- Joins the rear of an air cylinder to the ball joint at the foot of a motion platform's leg.
- Datum: the cylinder's rear face. It is ISO 15552, bore 40: cover 53 square with R7.5 corners, hollowed 3.5 deep at R19 in the middle of each side except the ports' side, which is flat; spigot Ø34.9 × 5, four M6 on a 38 square, their threads from 4.5 to 16 deep.
- Joint: female M12 × 1.25, 21 deep, with an end face of Ø16.8 that must seat squarely. Its 17 mm hexagon needs room for a spanner.
- The joint is coaxial with the cylinder.
- Loads: 1005 N push, 844 N pull, and an estimated 160 N m if the joint is driven onto its stop.
- 30 a year, indoors.

The cylinder offers a spigot and four threads, the joint one M12 thread, so the adapter is a plate with a stud in one piece. A separate stud would add a joint where the bending is highest.

If the joint's end face pivots on its edge, 160 N m pulls the stud with 160,000 / 8.4 = 19 kN, or 240 MPa in its Ø10.1 relief. Bending comes on top, to an estimated 430 MPa, still to be tested. That rules out aluminium; 42CrMo4 as sold yields at about 650 MPa. The half-round relief lets the joint seat on the flat face without a sharp notch.

The plate is milled to the cover's outline and is 16 thick; the stud is then turned, 16 long. A recess of Ø35 × 5.3 centres on the spigot without bottoming. Counterbores 8 deep sink the M6 heads clear of the spanner and leave 8 under them.

CAD program (build123d, mm):

```python
"""Rear adapter."""

from build123d import *

joint_thread = 12
relief_d = 10.1
relief_w = 3
adapter_t, adapter_stud, adapter_sink, adapter_cbore, adapter_recess = 16, 16, 8, 11, 5.3
m6_clear = 6.6
cover_w = 53
tie_square = 38
boss_d = 35
scallop_r, scallop_depth = 19, 3.5
DOWN = (Align.CENTER, Align.CENTER, Align.MAX)
CUT = Mode.SUBTRACT


def grid(w, h=None):
    return [(x * w / 2, y * (h or w) / 2) for x, y in ((1, 1), (-1, 1), (-1, -1), (1, -1))]


def half(*outline):
    """Half a turned section, from (diameter, z) corners."""
    with BuildSketch(Plane.XZ) as section:
        Polygon(*[(d / 2, z) for d, z in outline], align=None)
    return section.sketch


def cover_outline(z=0):
    """Four ears round the tie rods, hollowed between them except on the side of the ports."""
    reach = cover_w / 2 + scallop_r - scallop_depth
    with BuildSketch(Plane.XY.offset(z)) as outline:
        RectangleRounded(cover_w, cover_w, (cover_w - tie_square) / 2)
        with Locations((reach, 0), (-reach, 0), (0, -reach)):
            Circle(scallop_r, mode=CUT)
    return outline.sketch


adapter_outline = [(joint_thread - 2, -adapter_t - adapter_stud), (joint_thread, 1 - adapter_t - adapter_stud), (joint_thread, -adapter_t)]


def relief(z):
    """The section of an M12 thread's relief under the shoulder z."""
    with BuildSketch(Plane.XZ) as section:
        with Locations(((relief_d + relief_w) / 2, z - relief_w / 2)):
            Circle(relief_w / 2)
        with Locations((joint_thread / 2, z - relief_w / 2)):
            Rectangle(relief_w, 2 * relief_w, align=(Align.MIN, Align.CENTER), mode=CUT)
    return section.sketch


def lead_in(d, z, depth):
    """The section of a 45 degree chamfer at the mouth z of a hole; depth is signed."""
    return half((0, z), (d + 2 * abs(depth), z), (d, z + depth), (0, z + depth))


with BuildPart() as adapter:
    extrude(cover_outline(), -adapter_t)
    revolve(half((0, -adapter_t - adapter_stud), *adapter_outline, (0, -adapter_t)), Axis.Z)
    revolve(relief(-adapter_t), Axis.Z, mode=CUT)
    Cylinder(boss_d / 2, adapter_recess, align=DOWN, mode=CUT)  # centres on the ISO 15552 rear spigot
    revolve(lead_in(boss_d, 0, -0.5), Axis.Z, mode=CUT)
    with Locations(Plane.YX.offset(adapter_t)):
        with Locations(*grid(tie_square)):
            CounterBoreHole(m6_clear / 2, adapter_cbore / 2, adapter_sink, adapter_t)

result = adapter.part
```
